A small choke keeps a power supply's switching noise off the mains. Its live and neutral coils need a carrier, 100,000 a year.

Let x be the axis of the core leg that passes through the carrier, with x = 0 at the middle. That leg is 5 mm wide (y) and 3.2 mm high (z), with 0.2 mm chamfers. The core's second leg runs parallel, its near face at z = 7.1. The core's cross-pieces begin at x = ±6 and reach down to z = -1.6.

Each coil has 42 turns of 0.5 mm wire. The two carry 250 V between them and must stay 2.5 mm apart over any surface.

The board is at z = -11.5, with holes for 1 mm pins at x = ±7, y = ±5. Leads are wrapped on the pins from 0.4 to 3.2 mm above the board, 2.4 mm across, and soldered, so the carrier must bear that heat and be flame-retardant.

Two coils side by side with a wall between them need no tape from coil to coil. I mould the carrier in PBT-GF30 V0, which stands the soldering.

Each section is 4 mm wide. Wound 3.6 mm deep, it has 14.4 mm² for 42 × 0.196 = 8.2 mm² of copper, a fill of 57%. The partition is 1.6 mm thick at its root and stands 0.6 mm above the coils, so the path over it is about 2.7 mm. The core's second leg passes 0.85 mm from each coil and conducts a little, so with nothing between them the path through it counts as only 2 × 0.85 = 1.7 mm, 0.8 mm short of the need. I therefore lay a strip of 0.06 mm polyester tape, 11 mm wide and 24 mm long, over both wound sections before the core goes in. It sticks to the rims of the partition and the cheeks. The path round its edge is 0.6 mm up the cheek, 0.64 mm out along the rim and 0.25 mm up to the leg, so 1.49 mm from each coil and 3.0 mm in all. The tape's own insulation must still be tested, from coil to coil with the core in place.

The cheeks are 13.7 mm high and pass 0.25 mm under the second leg, which leaves 0.19 mm over the tape. The strip bends down round the cheeks' corners and ends on their sides, so that no lap narrows this gap. Overall length through the core is 11.6 mm in a 12 mm space.

The bore is 5.2 × 3.4 mm at the middle and widens outwards with draft. Its corners have a 0.5 mm radius, as do the roots of the cheeks.

Pin bars run out under the core's cross-pieces. They stand 3.4 mm off the board on two feet each, clear of the wrapped leads, and grip 2.6 mm of every pin.

The model, in CadQuery:

```python
"""Choke bobbin."""

import cadquery as cq

inside_r = 0.5
draft = 0.5
play = 0.2
board_t = 1.6
tail = board_t + 1.1  # length of all leads below the board's face
flange_t = 1
standoff = 3.4
pin_bar_h = 3.4
pin_d = 1
pin_l = 8.7
foot_w = 1.2
pin_hole = pin_d - 0.01  # the pin's knurl, which isn't drawn, holds it
u_l = 9.2
u_t = 5
u_leg = 3.2
choke_h = 11.5
section_w = 4
partition = 1.6
tube_w, tube_h, tube_r, cheek_w, cheek_h, cheek_r = 7.1, 5.3, 1.4, 15.5, 13.7, 4
choke_bar_w, choke_pitch = 4, (14, 10)
choke_pins = [(x * choke_pitch[0] / 2, y * choke_pitch[1] / 2) for x in (1, -1) for y in (1, -1)]


def rounded(w, h, r):
    return cq.Sketch().rect(w, h).vertices().fillet(r)


inside = partition / 2 + section_w
# the partition is as high as the cheeks; their rims carry the tape between the coils and the core's second leg
cheek = cq.Workplane("YZ").placeSketch(rounded(cheek_w, cheek_h, cheek_r)).extrude(inside + flange_t)
pin_bar = (
    cq.Workplane("YZ", origin=(inside, 0, -choke_h + (standoff + pin_bar_h) / 2))
    .rect(cheek_w, standoff + pin_bar_h)
    .extrude(choke_bar_w, taper=draft)
)
between_feet = cq.Workplane("XY", origin=(0, 0, -choke_h)).box(
    2 * u_l, cheek_w - 2 * foot_w, standoff, centered=(True, True, False)
)
section = (
    cq.Workplane("XY", origin=(inside - section_w / 2, 0, 0))
    .rect(section_w, 2 * cheek_w)
    .extrude(choke_h + 1, both=True, taper=-draft)
)
tube = cq.Workplane("YZ").placeSketch(rounded(tube_w, tube_h, tube_r)).extrude(inside + flange_t)
window = (
    cq.Workplane("YZ")
    .placeSketch(rounded(u_t + play, u_leg + play, inside_r))
    .extrude(inside + flange_t, taper=-draft)
)
pins = (
    cq.Workplane("XY", origin=(0, 0, -choke_h - tail))
    .pushPoints(choke_pins)
    .circle(pin_hole / 2)
    .extrude(pin_l)
)

# the tube's corners with the partition and the cheek
corners = cq.selectors.BoxSelector(
    (partition / 4, -tube_w / 2 - 0.1, -tube_h / 2 - 0.1),
    (inside + flange_t / 2, tube_w / 2 + 0.1, tube_h / 2 + 0.1),
)

bobbin = (
    cheek.union(pin_bar)
    .cut(between_feet)
    .cut(section)
    .union(tube)
    .edges("not |X")
    .edges(corners)
    .fillet(inside_r)
    .cut(window)
    .mirror("YZ", union=True)
    .cut(pins)
)

result = bobbin
```
